Rear shell of a toy beetle, over its battery and electronics. Datum (mm): x aft from the middle legs, y right, z up from the floor.
- Deck below, z 22.4, 1 mm thick: 1.6 holes at (9.3, 10.7) and (−9.3, −10.7) for 1.4 × 4 screws from below, and at (9.3, −10.7) and (−9.3, 10.7) for location.
- Front shell: its rear edge is at about x −16, and must hide this one's front.
- Inside: cell 12 wide, up to z 30.9; board 17.6 wide, z 26.7 to 27.5, narrowing from x 22.5 to 7.2 wide at its end, x 26.9; lamp at z 29.5, to x 25.6; charging socket 4.25 wide, z 23.2 to 26.7, to x 30.9, open aft.
- Two wings of 0.25 film to carry, with 1.1 holes at (−14.2, ±7.8) and (−14.4, ±12.2). Undersides there at z 34.3 and 29.9; the right wing 0.4 higher.
- 940 nm control light must enter from above, and the lamp must show.
- 8 N finger press. Width 38 at most.
- 100,000 yearly.

Control light and lamp both have to pass the wall, so the shell is a clear grade of ABS with a smoke dye that lets 940 nm through. Injection moulding gives the dome, posts and wing studs in one piece.

The dome is 32 mm wide with a 1 mm wall. Its curve and four posts down to the deck carry the finger's 8 N. Two posts take the screws, 3 mm deep, and two end in 1.5 mm pegs that locate the shell. The front edge runs to about x −18, under the front shell.

At the tail a notch clears the charging socket, whose mouth ends about flush with the shell. The notch widens downward at 3.5° a side, so that the mould's halves shut cleanly.

Pads shaped to the wings' undersides carry 1 mm studs. These are moulded upright, pass through the film, and are melted into heads 2.2 mm across. That holds thin film without loose parts.

The model, in build123d:

```python
"""Abdomen."""

import functools
import math
from build123d import *

WALL = 1.0
DRAFT, SHUT_OFF = 0.7, 3.5  # the larger where the mould's halves shut on each other
FAR = 60  # beyond every piece
SEAM_Z = 19  # below the pegs' ends
BELLY_Z, DECK_Z = 14.3, 22.4
PILOT_D = 1.1
TUNNEL_Z = 26.35
ABDOMEN_SCREWS, ABDOMEN_PEGS = ([(side * 9.3, side * y) for side in (-1, 1)] for y in (10.7, -10.7))
POST_D = 2.5
PEG_D = 1.5
PEG_LENGTH = 1.6
SHELL_BOSS_D = 3.4
SHELL_PILOT_DEPTH = 3.6
BOARD_X = (3.6, 26.9)
ABDOMEN = [(-19, 14.3), (-14, 15.6), (-6, 16.3), (4, 16.5), (12, 16.4)]
ABDOMEN_TAIL_X, ABDOMEN_AXIS_Z, ABDOMEN_STRETCH = 32, 17.5, 1.2
ABDOMEN_FRONT = (-18.9, 39)  # under the thorax; it leans for the mould's shut-off
ABDOMEN_RIM = [(-17.9, 23.1), (-4, 23.0), (7, 22.7), (16, 22.1), (22, 20.3), (28, 18.6), (34, 18.2)]
SOCKET_NOTCH = (4.8, 27.0)  # width at the top, and the top; it widens downward
WING_THICK, WING_LAP = 0.25, 0.4
WING_ROOT_X, WING_ROOT = -14, (16.2, 19.2)  # half width and height above the abdomen's axis
WING_TIP_X, WING_TIP_Z, WING_TIP_R = 45, 40.1, 64
WING_X, WING_SLOPES = (-20, 48), range(-78, 79, 6)  # how far the cone reaches, along and across
STUDS = [(-14.2, 7.8), (-14.4, 12.2)]
STUD_D = 1.0
STUD_PAD_D = 2.3
STUD_HEAD = (2.2, 0.55)


def polar(r, degrees):
    return r * math.cos(math.radians(degrees)), r * math.sin(math.radians(degrees))


ON_FLOOR = (Align.CENTER, Align.CENTER, Align.MIN)


def post(d, z0, z1, places=((0, 0),), draft=DRAFT, mode=Mode.ADD):
    """Round bosses or holes along z: d across at z0, narrowing by the draft toward z1."""
    radii = d / 2, d / 2 - abs(z1 - z0) * math.tan(math.radians(draft))
    with Locations(*(Plane((*at, z0), z_dir=(0, 0, z1 - z0)) for at in places)):
        if draft:
            Cone(*radii, abs(z1 - z0), align=ON_FLOOR, mode=mode)
        else:
            Cylinder(d / 2, abs(z1 - z0), align=ON_FLOOR, mode=mode)


def hole(d, z0, z1, places=((0, 0),), lead=0.15, draft=0):
    """Holes with a lead-in at the mouth, z0."""
    post(d, z0, z1, places, draft, Mode.SUBTRACT)
    post(d + 2 * lead, z0, z0 + math.copysign(1.5 * lead, z1 - z0), places, 45, Mode.SUBTRACT)


def block(x, y, z0, z1, draft=DRAFT, mode=Mode.ADD):
    """A rib or pocket along z, between the pairs x and y at z0, narrowing by the draft toward z1."""
    with BuildSketch(Plane((sum(x) / 2, sum(y) / 2, z0), x_dir=(1, 0, 0), z_dir=(0, 0, z1 - z0))) as plan:
        Rectangle(abs(x[1] - x[0]), abs(y[1] - y[0]))
    extrude(plan.sketch, abs(z1 - z0), taper=draft, mode=mode)


def both(half):
    return -half, half


def wing_point(x, slope, lift=0.0):
    """A point of the cone whose lines join the root's ellipse to the tip's arc where both have that slope; lift moves it off the face."""
    (up, out), (wide, high) = polar(1, slope), WING_ROOT
    reach = math.hypot(wide * out, high * up)
    root = Vector(WING_ROOT_X, wide**2 * out / reach, ABDOMEN_AXIS_Z + high**2 * up / reach)
    line = Vector(WING_TIP_X, WING_TIP_R * out, WING_TIP_Z + WING_TIP_R * (up - 1)) - root
    normal = Vector(0, out, up)
    return root + line * ((x - WING_ROOT_X) / line.X) + normal * lift * math.hypot(1, line.dot(normal) / line.X)


@functools.cache
def wing_form(lift=0.0):
    """The cone that the film lies on, or with lift its upper face."""
    with BuildPart() as form:
        for x in WING_X:
            points = [tuple(wing_point(x, slope, lift))[1:] for slope in WING_SLOPES]
            with BuildSketch(Plane.YZ.offset(x)):
                with BuildLine():
                    add(Edge.make_spline([Vector(point) for point in points], parameters=[float(slope) for slope in WING_SLOPES]))
                    Polyline(points[-1], (points[-1][0], -FAR), (points[0][0], -FAR), points[0])
                make_face()
        loft(ruled=True)
    return form.part


def stud_planes():
    """Where the studs pass the right wing's upper face, square to the film."""
    hits = [max(wing_form(WING_THICK).find_intersection_points(Axis((x, y, 0), (0, 0, 1))), key=lambda hit: hit[0].Z) for x, y in STUDS]
    return [Plane(point, z_dir=normal) for point, normal in hits]


def abdomen_dome(inset):
    rows = [(x, half - inset) for x, half in ABDOMEN]
    (x, half), height = rows[-1], ABDOMEN[-1][1] * ABDOMEN_STRETCH - inset
    with BuildPart() as dome:
        with BuildSketch():
            with BuildLine():
                Spline(*rows, tangents=[(1, 0.32), (1, 0)])
                EllipticalCenterArc((x, 0), ABDOMEN_TAIL_X - inset - x, half, start_angle=0, arc_size=90)
                Polyline(rows[0], (rows[0][0], 0), (ABDOMEN_TAIL_X - inset, 0))
            make_face()
        revolve(axis=Axis.X, revolution_arc=180)
    return Pos(0, 0, ABDOMEN_AXIS_Z) * dome.part.transform_geometry(Matrix([[1, 0, 0, 0], [0, 1, 0, 0], [0, 0, height / half, 0]]))


def wing_studs(staked):
    """Two pads that fit a wing's underside, each with an upright stud: as moulded, or melted down to a head."""
    form, planes, (across, high) = wing_form(), stud_planes(), STUD_HEAD
    ball = (across**2 / 4 + high**2) / (2 * high)
    with BuildPart() as head:
        with Locations((0, 0, high - ball)):
            Sphere(ball)
        split(bisect_by=Plane.XY)
    with BuildPart() as studs:
        post(STUD_PAD_D + 0.2, TUNNEL_Z, WING_TIP_Z, STUDS, draft=1)
        add(form, mode=Mode.INTERSECT)
        for at, plane in zip(STUDS, planes):
            spare = 0.1 if staked else head.part.volume / (math.pi * STUD_D**2 / 4)
            if staked:
                with BuildPart(mode=Mode.PRIVATE) as shank:
                    post(STUD_D, TUNNEL_Z, WING_TIP_Z, [at], draft=0)
                    split(bisect_by=plane.offset(spare), keep=Keep.BOTTOM)
                add([shank.part, plane * head.part])
            else:
                post(STUD_D, TUNNEL_Z, plane.origin.Z + spare, [at], draft=0)
    return studs.part


@functools.cache
def abdomen_outside(staked=True):
    dome, studs = abdomen_dome(0), wing_studs(staked)
    with BuildPart() as body:
        add(dome)
        add([Pos(0, 0, WING_LAP) * studs, mirror(studs, Plane.XZ, mode=Mode.PRIVATE)])
    return body.part


@functools.cache
def abdomen_room():
    dome = abdomen_dome(WALL)
    with BuildPart() as bosses:
        post(SHELL_BOSS_D, WING_TIP_Z, DECK_Z, ABDOMEN_SCREWS)
        hole(PILOT_D + 0.04, DECK_Z, DECK_Z + SHELL_PILOT_DEPTH, ABDOMEN_SCREWS, lead=0.05, draft=DRAFT)
    with BuildPart() as room:
        add(dome)
        post(POST_D, WING_TIP_Z, DECK_Z, ABDOMEN_PEGS, mode=Mode.SUBTRACT)
        post(PEG_D, DECK_Z, DECK_Z - PEG_LENGTH, ABDOMEN_PEGS, draft=1, mode=Mode.SUBTRACT)
        add(bosses.part, mode=Mode.SUBTRACT)
    return room.part


def abdomen_trim():
    """What the rim and the notch for the charging plug leave free; it passes the posts."""
    with BuildPart() as trim:
        with BuildSketch(Plane.XZ):
            with BuildLine():
                rim = Spline(*ABDOMEN_RIM)
                Polyline(rim @ 1, (FAR, ABDOMEN_RIM[-1][1]), (FAR, 0), (-FAR, 0), (-FAR, ABDOMEN_FRONT[1]), ABDOMEN_FRONT, rim @ 0)
            make_face()
        extrude(amount=FAR, both=True)
        block(both(12), both(12.5), SEAM_Z, DECK_Z + 2, 0, Mode.SUBTRACT)
        block((BOARD_X[1], FAR), both(SOCKET_NOTCH[0] / 2), SOCKET_NOTCH[1], BELLY_Z, -SHUT_OFF)
    return trim.part


staked = True

outside, room, trim = abdomen_outside(staked), abdomen_room(), abdomen_trim()
with BuildPart() as abdomen:
    add(outside)
    add(trim, mode=Mode.SUBTRACT)
    add(room, mode=Mode.SUBTRACT)

result = abdomen.part
```
